When the user opens the release valve of our press, two springs must lift the jack and its carriage back up and push the oil out of the cylinder. You are designing that spring; we need 6,000 a year.

It hangs from a 10 mm horizontal rod and pulls on a wire eye on the carriage. The eye is 4 mm wire with 6 mm clear width. From the rod's top to the underside of the eye's arch is 253 mm with the carriage up. It grows to 428 mm as the carriage goes down 175 mm. Rod and eye stand so that both ends of the spring can lie in one plane. A space 90 mm across is free round the spring's axis.

The hanging weight is about 110 N. With the carriage up, the pair must pull at least 1.5 times that, because the seals drag. Damp garages.

This tension spring is coiled from 3.8 mm music wire with a strength of 1,770 MPa, 40 mm outside, with 29 coils. That gives about 1.54 N/mm.

The free length is 171 mm between the hooks' wire centres, and the fitted length is 256.8. So each spring is already stretched by 86 mm with the carriage up and pulls 132 N. The pair gives 265 N, 2.4 times the weight. The low rate keeps the pull at full travel to 1.544 x 261 = 403 N.

The hooks are the weak point. They are bent to a 14 mm radius, smaller than the coil's 18.1, and half a small turn leads the wire to the axis. Bending and pull then give 403 x 14 / 5.39 + 36 = 1,080 MPa, before the effect of curvature. Hooks as wide as the coil would see 1,390 MPa, over three quarters of the wire's strength.

The fitted length counts between wire centres, so each hook's crown stands 1.9 mm, half the wire, beyond it. A spring that ended at 256.8 mm would have only half its wire left where it hangs on rod and eye. So the hooks keep their full 3.8 mm, and the fitted spring measures 260.6 mm over them.

It is zinc-plated against damp, then baked.

The model, in build123d:

```python
"""Return spring. A tension spring as fitted, from hook to hook along z. At each end half a small turn leads to the axis and into the hook."""

from math import atan, cos, pi, radians, sin
from build123d import *

ROD_D, ROD_Z = 10, 1406  # the rod and its axis; this height and the carriage's count from the floor
CARRIAGE_Z = 1148
SPRING_WIRE = 3.8
SPRING_COILS = 29
HOOK_ANGLE = 270
SPRING_D, HOOK_R = 40, 14  # a narrower coil, or hooks as wide as the coil, would be overstressed
EYE_WIRE = 4
EYE_H = 12
SPRING_LOW = CARRIAGE_Z + EYE_H - (EYE_WIRE + SPRING_WIRE) / 2
SPRING_HIGH = ROD_Z + (ROD_D + SPRING_WIRE) / 2
SPRING_L = SPRING_HIGH - SPRING_LOW  # between the hooks' wire centres; each crown stands half a wire beyond

r = (SPRING_D - SPRING_WIRE) / 2
pitch = (SPRING_L - 4 * HOOK_R) / (SPRING_COILS + 0.5)
first, lead = 2 * HOOK_R + pitch / 4, atan(pitch / (2 * pi * r))
middle = Axis((0, 0, SPRING_L / 2), (0, 1, 0))
with BuildPart() as spring:
    with BuildLine() as wire:
        coil = Helix(pitch, pitch, r, center=(0, 0, first), mode=Mode.PRIVATE).rotate(Axis.Z, 90)
        add([Pos(0, 0, k * pitch) * coil for k in range(SPRING_COILS)])
        turn_in = Helix(pitch / 2, pitch / 4, r / 2, center=(r / 2, 0, SPRING_L - first), mode=Mode.PRIVATE).rotate(Axis.Z, 90)
        centre = turn_in @ 1 + Vector(0, 0, HOOK_R / cos(lead))
        hook = ThreePointArc([centre + Vector(sin(a), 0, -cos(a)) * HOOK_R for a in (lead, pi, radians(HOOK_ANGLE))])
        neck = Line(turn_in @ 1, hook @ 0)
        add([turn_in, *(end.rotate(middle, 180) for end in (turn_in, neck, hook))])
    path = wire.wire()
    with BuildSketch(Plane(path @ 0, x_dir=-middle.direction, z_dir=path % 0)):
        Circle(SPRING_WIRE / 2)
    sweep(path=path)

result = spring.part
```
